The outer iron of a small 12 V magnet, which holds against 13 N of springs when shut, must lead flux from a central pole to a washer at its open end, and also hold the coil. Heights run from its underside, which stands on a ledge in a 30.6 mm bore: a pole of 78 mm² section stands on the floor with a 17 mm foot and is fastened through it by a 9.6 mm spigot, a taped coil 27.3 mm across, its lower edge bevelled by 0.4 mm, starts at 2.4 mm, a 27.6 mm flux washer lies between 17.1 and 19.1 mm, and a cover closes the space at 19.3 mm. Two sleeved leads and an 8 mm wide tongue of the coil former leave on one side, between about 14.5 and 17.5 mm; the need is 200,000 a year in an engine bay.

A closed iron cup at this volume is a deep drawing: 1.2 mm DC01 steel, drawn twice, trimmed, pierced and zinc plated.

At 30.4 mm outside it drops into the bore with 0.2 mm of play, and its 28 mm inside clears coil and washer. The wall's section is π × 29.2 × 1.2 = 110 mm², more than the pole's 78 mm², so it does not choke the flux. The floor is narrower: round the pole's foot it has π × 17 × 1.2 = 64 mm², so it saturates before the pole does. At 1.5 T it still passes 96 µWb, or 1.2 T in the pole, which on a flat face pulls 1.2² × 78 × 10⁻⁶ / (2 × 4π × 10⁻⁷) = 45 N, against the springs' 13 N.

The bottom corner has an inside radius of 2.4 mm, two thicknesses, which the draw needs. The coil starts 1.2 mm above the floor, so its bevelled edge clears the curve by 0.2 mm.

A 9.8 mm hole in the floor takes the spigot. One notch, 10 mm wide and 5.5 mm deep from the rim, lets out the tongue and both leads, and takes only about a tenth of the wall's section. The rim stands at 19.2 mm, at least 0.1 mm below the cover, so the cover does not bear on it.

The part in FreeCAD (millimetres):

```python
"""Can."""

import FreeCAD as App
import Part
from FreeCAD import Vector

CAN_D, CAN_H, CAN_T, CAN_R, CAN_HOLE, NOTCH_W, NOTCH_H = 30.4, 19.2, 1.2, 2.4, 9.8, 10, 5.5

outer = Part.makeCylinder(CAN_D / 2, CAN_H)
bottom = [e for e in outer.Edges if abs(e.CenterOfMass.z) < 0.01]
outer = outer.makeFillet(CAN_R + CAN_T, bottom)

inner = Part.makeCylinder(CAN_D / 2 - CAN_T, CAN_H, Vector(0, 0, CAN_T))
bottom = [e for e in inner.Edges if abs(e.CenterOfMass.z - CAN_T) < 0.01]
inner = inner.makeFillet(CAN_R, bottom)

hole = Part.makeCylinder(CAN_HOLE / 2, CAN_H, Vector(0, 0, -CAN_H / 2))
can = outer.cut(inner).cut(hole)

# way out for the leads
notch = Part.makeBox(
    CAN_D, NOTCH_W, 2 * NOTCH_H, Vector(-CAN_D, -NOTCH_W / 2, CAN_H - NOTCH_H)
)
notch = notch.makeFillet(1, [e for e in notch.Edges if e.BoundBox.XLength > 1])

result = can.cut(notch)
Part.show(result)
```
